Between the two stages of a planetary gearbox, one part takes torque from the first carrier and drives the second set of planets. Put the datum at the front end of its teeth, positive rearwards. Three 20-tooth planets, module 0.8, 20 degrees, orbit at 18 mm radius inside a 65-tooth ring; their teeth reach back to 12.7 mm.

In front, the output shaft's end face lies at -0.5 mm, and a bush in it with a 6.03 mm bore, 6 mm deep, is free to steady this part. Behind, the carrier disc fills 13.8 to 19.8 mm. Its hole may take any shape within 30 mm across, and the joint must be permanent. A loose plate with a 22 mm hole lies in front of the disc. Peak torque is 1.1 Nm both ways, at 600 rpm in normal running. There is no other bearing. Build rate: 5,000 a year.

An 18 mm centre distance with 20-tooth planets gives 25 teeth. The same teeth run on through the carrier as its spline, topped to 20.03 mm for a press fit. One hobbing pass therefore cuts gear and joint together, and the torque goes through 25 teeth instead of relying on friction. The step down from 21.6 mm is the shoulder that the carrier is pressed against.

At the front a 5.97 mm pilot, 6 mm long, runs in the bush with 0.06 mm of play. The three planets do the rest of the centring. A 12 mm hub stands 0.4 mm ahead of the teeth and takes end rubbing.

The load is only 37 N a mesh, but the flanks must last, so the steel is 16MnCr5, case-hardened. Pilot and spline diameter are ground after hardening.

The model, in CadQuery:

```python
"""Sun gear. Its teeth run on, topped, as the spline in the first carrier."""

import math
import cadquery as cq

LEAD_IN = 0.5
MODULE, PRESSURE_ANGLE, BACKLASH = 0.8, 20, 0.04
SUN_TEETH = 25
SUN_D = MODULE * (SUN_TEETH + 2)
CARRIER_X = 42.8
CARRIER_THICK = 6
SPLINE_D = 20
SPLINE_PRESS = 0.03
SUN_X, SUN_HUB_D, SUN_HUB, PILOT_D, PILOT_LENGTH = 29, 12, 0.4, 5.97, 6


def polar(r, angle):
    return r * math.cos(math.radians(angle)), r * math.sin(math.radians(angle))


def chamfered(points):
    """(r, z) corners; a third number chamfers that corner."""
    out = []
    for k, (r, z, *size) in enumerate(points):
        if not size:
            out.append((r, z))
            continue
        for other in (points[k - 1], points[(k + 1) % len(points)]):
            share = size[0] / math.dist((r, z), other[:2])
            out.append((r + (other[0] - r) * share, z + (other[1] - z) * share))
    return out


def half_section(points):
    """The half section of a turned piece."""
    return cq.Workplane("XZ").polyline(chamfered(points)).close()


def flank(teeth, root, tip, backlash, steps=2):
    """(radius, half the tooth's angle) along an involute flank."""
    pitch = MODULE * teeth / 2
    base = pitch * math.cos(math.radians(PRESSURE_ANGLE))
    involute = lambda r: math.tan(math.acos(base / r)) - math.acos(base / r)
    start = max(base, root)
    radii = [start + (tip - start) * (k / steps) ** 1.3 for k in range(steps + 1)]
    return [(r, math.degrees((math.pi * MODULE / 2 - backlash) / (2 * pitch) + involute(pitch) - involute(r))) for r in radii]


def toothed(teeth, root, tip, backlash, z):
    """A spur gear's outline, with a tooth on x."""
    side = flank(teeth, root, tip, backlash)
    foot, step = side[0][1], 360 / teeth
    gear = cq.Workplane("XY", origin=(0, 0, z)).moveTo(*polar(root, -foot))
    for k in range(teeth):
        turn = k * step
        right, left = [polar(r, turn - a) for r, a in side], [polar(r, turn + a) for r, a in side]
        gear = (
            gear.lineTo(*right[0])
            .threePointArc(right[1], right[2])
            .threePointArc(polar(tip, turn), left[2])
            .threePointArc(left[1], left[0])
            .lineTo(*polar(root, turn + foot))
            .threePointArc(polar(root, turn + step / 2), polar(root, turn + step - foot))
        )
    return gear.close()


def hobbed(teeth, z):
    return toothed(teeth, MODULE * (teeth / 2 - 1.25), MODULE * (teeth / 2 + 1.15), BACKLASH, z)


SUN_FACE = CARRIER_X - SUN_X

nose, spline = -SUN_HUB - PILOT_LENGTH, (SPLINE_D + SPLINE_PRESS) / 2
sun = half_section([(0, nose), (PILOT_D / 2, nose, LEAD_IN), (PILOT_D / 2, -SUN_HUB), (SUN_HUB_D / 2, -SUN_HUB), (SUN_HUB_D / 2 + SUN_HUB, 0), (SUN_D / 2, 0, LEAD_IN), (SUN_D / 2, SUN_FACE),
                    (spline, SUN_FACE), (spline, SUN_FACE + CARRIER_THICK, LEAD_IN), (0, SUN_FACE + CARRIER_THICK)]).revolve(360, (0, 0), (0, 1))
sun = sun.intersect(hobbed(SUN_TEETH, nose).extrude(SUN_FACE + CARRIER_THICK - nose))

result = sun
```
